All the plugs a user touches meet a robot at this panel, in rain and mud: eight M8 sockets (flange 11), one M16 (19), two M20 (24) and an M12 fuse holder (15), each with a nut behind. It closes an opening 214 x 67 mm in the tail, on a foam gasket; from the opening's middle, seen from behind, the M3 screws are at (±113, ±27) and (±42, ±34), the last four on 10 mm ears that stand into the opening. An air duct behind it, held by M3 screws at (74, ±27), has rooms for a dust sensor, with ports 12 x 3 mm at (56, 14) and (76, 14), and for a gas sensor at (95.5, 0), 15 mm wide; both need outside air. Foam between the dust sensor and the panel leaves each port an air way of its own, 12 mm wide and 32 mm high, with their middles at (56, 0) and (76, 0). 25 a year.

Eleven sockets, a fuse holder and three fields of vents in one flat wall call for a laser-cut sheet: every hole comes in the same pass. I choose 5052, 2 mm thick, so that it resists plugs being pushed and pulled, and make it 238 x 78 mm to cover the opening and its gasket.

Socket holes are 0.3 mm over the thread. The M8 sockets stand 16 mm apart in two rows, which leaves 5 mm between their 11 mm flanges for rubber caps; the two M20 sockets go to the left, away from the duct.

Each dust port has its own field of four 10 x 3 mm slots, so that intake and exhaust stay apart. The fields end 8 mm below the ports, and rain can't shoot straight in. The gas sensor gets six slots. The tail's screw holes are 4 mm for M3, since a long printed shell varies in pitch.

CAD program (build123d, mm):

```python
"""Rear panel."""

from build123d import *

SIDES = (1, -1)
CLEAR = {2.2: 2.5, 3: 3.4, 4: 4.5}
LOOSE = {2.5: 3.1, 3: 4, 4: 5}  # where bent sheet or a long sintered shell sets the pitch
PANEL_SIZE = (238, 78)
PANEL_T = 2
PANEL_SCREWS = [(i * x, j * y) for x, y in ((113, 27), (42, 34)) for i in SIDES for j in SIDES]
PAYLOAD_X, DATA_X = [-34 + 16 * k for k in range(5)], [-26 + 16 * k for k in range(3)]  # seen from the front
PAYLOAD_RAILS = {"24 V": 24, "12 V a": 12, "12 V b": 12, "5 V a": 5, "5 V b": 5}
PAYLOAD_POLES = {24: "3 poles", 12: "4 poles", 5: "5 poles, B-coded"}  # no plug fits a socket of another voltage
PORTS = {  # thread, flange, depth, and places in the panel
    **{f"Payload socket {volts} V": (8, 11, 16, [(-x, 25) for x, v in zip(PAYLOAD_X, PAYLOAD_RAILS.values()) if v == volts]) for volts in PAYLOAD_POLES},
    "Data socket": (8, 11, 16, [(-x, 9) for x in DATA_X[::2]]), "SPI socket": (8, 11, 16, [(-DATA_X[1], 9)]),
    "Charge socket": (16, 19, 20, [(0, -16)]), "Charge fuse": (12, 15, 26, [(-26, -16)]),
    "Ethernet socket": (20, 24, 34, [(-56, 16)]), "USB socket": (20, 24, 34, [(-89, 16)]),
}
DUCT_X = 74
DUCT_SCREWS = [(0, s * 27) for s in SIDES]
DUST_AT = (-8, 0)
DUST_PORTS = [(s * 10, 14) for s in SIDES]
AIR_WAY = (12, 32)
GAS_AT = (21.5, 0)
GAS_ROOM = 15
UP = (Align.CENTER, Align.CENTER, Align.MIN)
CUT = Mode.SUBTRACT


def rod(d, z0, z1, at=((0, 0),), mode=Mode.ADD):
    """Upright cylinders from z0 to z1 at each (x, y)."""
    with Locations(*[(x, y, z0) for x, y in at]):
        Cylinder(d / 2, z1 - z0, align=UP, mode=mode)


def slab(w, h, z0, z1, at=((0, 0),), r=0, mode=Mode.ADD):
    """Upright blocks from z0 to z1 at each (x, y), with corner radius r."""
    with BuildSketch(Plane.XY.offset(z0)) as sketch:
        with Locations(*at):
            RectangleRounded(w, h, r) if r else Rectangle(w, h)
    extrude(sketch.sketch, z1 - z0, mode=mode)


with BuildPart() as panel:
    slab(*PANEL_SIZE, 0, PANEL_T, r=6)
    rod(LOOSE[3], 0, PANEL_T, PANEL_SCREWS, CUT)
    rod(CLEAR[3], 0, PANEL_T, [(DUCT_X + x, y) for x, y in DUCT_SCREWS], CUT)
    for d, _, _, places in PORTS.values():
        rod(d + 0.3, 0, PANEL_T, places, CUT)
    with BuildSketch():  # a field of vents each for the dust sensor's inlet and outlet, below its ports, and one for the gas sensor
        with Locations(*[(DUCT_X + DUST_AT[0] + x, -6) for x, _ in DUST_PORTS]), GridLocations(0, 6, 1, 4):
            SlotOverall(AIR_WAY[0] - 2, 3)
        with Locations((DUCT_X + GAS_AT[0], 0)), GridLocations(0, 6, 1, 6):
            SlotOverall(GAS_ROOM - 5, 3)
    extrude(amount=PANEL_T, mode=CUT)

result = panel.part
```
